This sliding door closes the loading doorway of a laboratory instrument, 202 mm wide and 94 mm high, and is lifted 100 mm by a small air cylinder that has 11 N for lifting. From the middle of the doorway's lower edge, plastic guides run from 8 mm below to 222 mm above, with grooves 3.5 mm wide whose floors are 220 mm apart and whose mouths are 208 mm apart; the cylinder's fork, with a 3 mm slot and an M3 screw, grips on the centreline at 128 mm height, and a magnet of 6 x 3 mm that works a safety switch sits 84 mm to the side at 129 mm height. We need 200 a year, and they get wiped with ethanol.

The fork's slot fixes the sheet at 3 mm, which leaves 0.25 mm on each side in the grooves. In aluminium the door weighs 219.4 x 140 x 3 mm x 2.68 g/cm³ = 0.25 kg, or 2.4 N of the 11 N available. Steel would take about 7 N and would also draw the field away from the switch's magnet.

A width of 219.4 mm leaves 0.3 mm at each groove floor. The door starts 4 mm below the doorway and is 140 mm high, so it reaches past the fork's screw. Lifted 100 mm, its lower edge stands 2 mm above the opening.

It is a flat laser-cut blank with 3 mm corners and two holes: 3.4 mm for the fork's screw and 6.1 mm for the magnet, which is glued in and ends flush because it is as thick as the sheet. Tumbling takes the burr off the edges that slide, and anodising protects them.

The part in OpenSCAD (millimetres):

```openscad
// Door, shut. The origin is on the bench, under the middle of the instrument's front face;
// the middle of the doorway's lower edge is at x = 0, z = 258.

$fn = 96;

CLEAR_3 = 3.4;  // clearance hole for M3

DOOR_Y = 22;
DOOR_T = 3;
DOOR_Z = [254, 394];
CLEVIS_Z = 386;
DOOR_GUIDE_X = 117;
MAGNET_X = 84;
MAGNET_Z = 387;
MAGNET_D = 6;

// A rectangle from us[0] to us[1] and vs[0] to vs[1], with corner radius r.
module rect(us, vs, r) {
    translate([us[0] + r, vs[0] + r])
        offset(r = r)
            square([us[1] - us[0] - 2 * r, vs[1] - vs[0] - 2 * r]);
}

// Stands a profile up in x and z; it is extruded from y toward the front.
module upright(y, thick) {
    translate([0, y, 0])
        rotate([90, 0, 0])
            linear_extrude(height = thick)
                children();
}

module door() {
    half = DOOR_GUIDE_X - 7.3;

    upright(DOOR_Y + DOOR_T / 2, DOOR_T)
        difference() {
            rect([-half, half], DOOR_Z, 3);
            translate([0, CLEVIS_Z])
                circle(d = CLEAR_3);
            translate([MAGNET_X, MAGNET_Z])
                circle(d = MAGNET_D + 0.1);
        }
}

door();
```
